This table carries the upper slide of a two-axis microscope stage, about 2 kg, and must bend far less than the 20 µm detail to be seen; 100 a year. From the middle of the carriages' top faces, x toward the motor, it meets two carriages, 40 mm long, with M3 threads (±8, ±7.5/±22.5), a lead nut over x -20 to 2, y ±14.5, seated 7 mm up with M3 screws (-14.5, ±9.5), a 24 x 12 mm riser (-10, -36.5) and a 16 mm wide bar along y 38.5 from x -75 to 2, both passed by M4 screws from below (x -17.5/-2.5), the bar also by one from above (x -46). It travels 120 mm between end blocks 164 mm apart, and passes out over the bed's sides, at y ±28, through slots from 1 mm below the datum to 8 mm above.

Carriages, nut and risers all take their position from this plate, so I mill it from aluminium 6061-T6, cut the carriages' face last, and anodise it black.

It is 7 mm thick, which seats the nut at its height and leaves 1 mm above and below in the slots. Even 30 N on one edge, 16 mm outside the carriages' outer screws, would bend it 30 x 16³ / (3 x 69,000 x 1,258) = 0.0005 mm.

The body is 44 mm long: 164 - 44 gives the 120 mm of travel. It reaches 2 mm past the carriages at each end, so the plate hits the end blocks and the carriages don't. The carriage screws' heads are sunk 3.5 mm because the nut covers two of them.

A wing 16 mm wide runs 30 mm further under the bar and takes its third screw in an M4 thread. It starts at y 30.5, so it passes 2.5 mm beside the bed when the table is at its stop.

CAD program (FreeCAD, mm):

```python
"""Lower table. Its rear wing runs on past the end block, under the bar."""

import math

import FreeCAD as App
import Part
from FreeCAD import Vector

TABLE_L = 44
RAIL_Y = 15
CARRIAGE_HOLES = [(x, y) for x in (-8, 8) for y in (-7.5, 7.5)]
TABLE_SCREWS = [(x, s * RAIL_Y + y) for s in (-1, 1) for x, y in CARRIAGE_HOLES]
TABLE_T = 7
WING_X = -52
WING_R = 3.5
RISER_X = -10
RISER_Y = 36.5
RISER_W = 12
RISER_HOLES = (-7.5, 7.5)
BAR_W = 16
BAR_SCREW = -36
BAR_Y = RISER_Y + (BAR_W - RISER_W) / 2
STACK_SCREWS = [(RISER_X + x, y) for x in RISER_HOLES for y in (-RISER_Y, BAR_Y)]
NUT_SCREWS = [(-14.5, y) for y in (-9.5, 9.5)]
CLEAR = {3: 3.4, 4: 4.5, 5: 5.5, 6: 6.6}
SINK_D = {3: 6, 4: 8, 6: 11}
SINK = {3: 3.5, 4: 4.5, 6: 6.5}


def bore(d, depth):
    """A flat-bottomed hole along -z."""
    return Part.makeCylinder(d / 2, depth, Vector(0, 0, 0), Vector(0, 0, -1))


def sunk(size):
    """A through hole along -z, counterbored for a cap screw."""
    return bore(CLEAR[size], 50).fuse(bore(SINK_D[size], SINK[size]))


def cut(shape, tool, places):
    """Takes the tool out of the shape, at each place on the table's top."""
    return shape.cut([tool.translated(Vector(x, y, TABLE_T)) for x, y in places])


def table(outline, taps, holes=()):
    plate = outline.extrude(Vector(0, 0, TABLE_T))
    plate = cut(plate, sunk(3), TABLE_SCREWS)
    for d, places in ((3, NUT_SCREWS), (4, taps), (CLEAR[4], holes)):
        if places:
            plate = cut(plate, bore(d, TABLE_T), places)
    return plate


end, front, wing = TABLE_L / 2, -RISER_Y - RISER_W / 2, (BAR_Y - BAR_W / 2, BAR_Y + BAR_W / 2)

# The inner corner between table and wing is rounded
arc_start = Vector(-end - WING_R, wing[0], 0)
arc_end = Vector(-end, wing[0] - WING_R, 0)
arc_mid = Vector(-end - WING_R, wing[0] - WING_R, 0) + Vector(1, 1, 0) * (WING_R * math.sqrt(0.5))
sides = Part.makePolygon([
    arc_end,
    Vector(-end, front, 0),
    Vector(end, front, 0),
    Vector(end, wing[1], 0),
    Vector(WING_X, wing[1], 0),
    Vector(WING_X, wing[0], 0),
    arc_start,
])
corner = Part.Arc(arc_start, arc_mid, arc_end).toShape()
outline = Part.Face(Part.Wire(sides.Edges + [corner]))

result = table(outline, [(RISER_X + BAR_SCREW, BAR_Y)], STACK_SCREWS)
Part.show(result)
```
